In a palletizing robot's shoulder, a crank swings between two end stops. This block stands on the inner face of a steel side plate and carries the buffer for each end.

- Datums: the shoulder axis and the plate's inner face. The block lies along a radius from that axis.
- Two bought buffers, 50 mm across and 20 mm tall, each with an M10 stud 9 mm long. One faces each way round the axis.
- Both buffer axes are at 122 mm radius. One is 28.1 mm from the plate, the other 48.1 mm.
- Either buffer may take the drive's peak torque of 1900 N m, without lasting bend.
- A reducer's seat ring, 222 mm across, is welded into the plate round the axis, flush with the inner face. The reducer's fixed case comes through it, and stands 24 mm out.
- Keep outside 95 mm radius beside that case, outside 92 mm further from the plate, where round hubs turn, and within 80 mm of the plate.
- Indoors, dry; 150 a year.

The peak torque puts 1900 / 0.122 = 15.6 kN on a buffer. The further one stands 48.1 mm off the plate, so the foot sees 750 N m, across the block's thickness.

I cut the block from 19.05 mm S235 plate and weld it on. The foot is 91 mm long, which gives 136 MPa against a yield of 225 at this thickness. In 12.7 mm plate it would be 306 MPa, and a straight block only as wide as its 48 mm top would reach 258 MPa. So the outer edge slopes out to the foot, where the bending is greatest.

The block is 73.1 mm tall and ends level with the further buffer's rim. Both M10 threads go right through, so each stud can enter from its own side. The outline is laser-cut, the bevel is milled, and the threads are tapped in a jig while the block is still loose.

The nearer buffer's rim is only 3.1 mm off the plate, and a 6 mm fillet under it would keep the buffer from seating. So the foot's edge on that face, z = 0 in the model, has a 6 mm bevel along its whole length, to be welded full and ground flush; the other face takes a 6 mm fillet. The middles of the two welds are 17.5 mm apart, so the 750 N m puts 43 kN on each. On the fillet's 4.2 mm throat that is about 110 MPa, where 208 is allowed in S235.

The model, in build123d:

```python
"""Crank stop block.

x runs out from the shoulder axis, and y from the plate's inner face. z = 0 is one face of the block; the radius that it lies along runs through the middle of its thickness.
"""

from collections import namedtuple
from build123d import *

T16 = 15.88
T19 = 19.05
BUFFER_D = 50
BUFFER_THREAD = 10
CHEEK_OUT = 118
CHEEK_IN = CHEEK_OUT - T16
Stop = namedtuple("Stop", "angle r ws")  # a pair of buffers' angle and radius round the shoulder, and each one's distance from the arm's middle plane, negative on this plate's side
CRANK_STOP = Stop(243, 122, (-54, -74))
STOP_FOOT = (99, 190)
FOOT_BEVEL = 6  # on the nearer buffer's face, z = 0, to take a weld that is ground flush
DOWN = (Align.CENTER, Align.CENTER, Align.MAX)


def at(points, z=0):
    return [Pos(x, y, z) for x, y in points]


def drilled(places, d, depth):
    """Holes from each place along its -z."""
    with Locations(*places):
        Cylinder(d / 2, depth, align=DOWN, mode=Mode.SUBTRACT)


stop = CRANK_STOP

outs, half = sorted({CHEEK_IN - abs(w) for w in stop.ws}), BUFFER_D / 2
with BuildPart() as p:
    with BuildSketch():
        Polygon((STOP_FOOT[0], 0), (STOP_FOOT[1], 0), (stop.r + half, outs[-1] + half), (stop.r - half + 2, outs[-1] + half), align=None)
    extrude(amount=T19)
    chamfer(p.edges().filter_by(Axis.X).group_by(Axis.Y)[0].sort_by(Axis.Z)[0], FOOT_BEVEL)
    drilled(at([(stop.r, out) for out in outs], T19), BUFFER_THREAD, T19)

result = p.part
```
